On the inside of a dispenser's 2 mm sheet rear wall, a post at the left and one at the right carry the lid's pivot and the foot of a gas spring. The hinge axis is 10 mm in front of the wall; on it a lid rib 6 mm thick, with an eye of R8.5, turns through 60 degrees on a shoulder screw with an M5 thread, its tail sweeping up to 107 mm from the axis while from the eye up to 45 mm above the axis it stays more than 8 mm in front of it, and the spring's M6 ball stud has its seat 148 mm below the axis, in the plane of the rib's outer face. With 400 needed a year, each must bear half of a 5.0 kg lid centred 322 mm before the hinge, which is 7.9 N·m, and a spring force of 175 N.

Pivot and spring foot sit on one piece, so their spacing doesn't depend on the thin wall. It is milled from 6061-T6 bar, which takes good threads, and anodised.

The waist is 12 mm wide and leaves the rib 0.5 mm of side play. The foot is 25 mm wide: it steps out 6.5 mm, the rib's thickness plus that play, so the stud's seat is level with the rib's outer face and the spring runs straight. The foot begins 139 mm below the axis, beyond the tail's sweep.

The head is as wide, and starts 15 mm above the axis to clear the rib's eye. Head and foot each hold two blind M4 threads for screws through the wall. The pairs are 190 mm apart, so the lid pulls on the upper pair with 7.9 N·m / 0.19 m = 42 N.

Both sides of the post are alike, so the same piece fits left and right.

The part in FreeCAD (millimetres):

```python
"""Hinge post. Carries the lid's pivot and the gas spring's foot

Drawn lying on its back: y runs up from the height of the hinge axis, z forward from the wall's inner face.
"""

import FreeCAD as App
import Part
from FreeCAD import Vector

DEPTH = 575
WALL = 2
RIB_T = 6
RIB_PLAY = 0.5
PIVOT_H = 10
POST_W = 12
POST_T = 18
POST_END = 21
HINGE = (DEPTH - WALL - PIVOT_H, 285)
STRUT_FOOT = (HINGE[0], 137)
THREAD_L = 9.5
THREAD_PITCH = {2: 0.4, 3: 0.5, 4: 0.7, 5: 0.8, 6: 1, 9.73: 0.907}  # metric coarse and G1/8
RIGHT = Vector(1, 0, 0)
SIDES = (-1, 1)

POST_SCREWS = [Vector(7 * s, y, 0) for s in SIDES for y in (POST_END, STRUT_FOOT[1] - HINGE[1] - POST_END)]


def rod(d, start, end):
    return Part.makeCylinder(d / 2, end - start, Vector(0, 0, start))


def tapped(d, depth):
    """A blind thread with its core hole, down from z = 0."""
    thread = rod(d, -depth, 0)
    core = rod(round(d - THREAD_PITCH[d], 1), -depth - 2 * THREAD_PITCH[d], 0)
    return thread.fuse(core).removeSplitter()


drop = HINGE[1] - STRUT_FOOT[1]
width = POST_W + 2 * (RIB_T + RIB_PLAY)

post = Part.makeBox(POST_W, drop + 2 * POST_END, POST_T, Vector(-POST_W / 2, -drop - POST_END, 0))
ends = [
    Part.makeBox(width, length, POST_T, Vector(-width / 2, middle - length / 2, 0))
    for middle, length in ((POST_END, 12), (-drop - 9, 2 * POST_END - 6))
]
post = post.multiFuse(ends).removeSplitter()
corners = [
    e for e in post.Edges
    if e.BoundBox.ZLength > POST_T / 2 and abs(e.CenterOfMass.x) < POST_W / 2 + 1
]
post = post.makeFillet(4.5, corners)

holes = [
    Part.makeCylinder(d / 2, width, Vector(-width / 2, y, PIVOT_H), RIGHT)
    for y, d in ((0, 5), (-drop, 6))
]
screw = tapped(4, THREAD_L).rotated(Vector(0, 0, 0), RIGHT, 180)
holes += [screw.translated(place) for place in POST_SCREWS]

result = post.cut(holes)
Part.show(result)
```
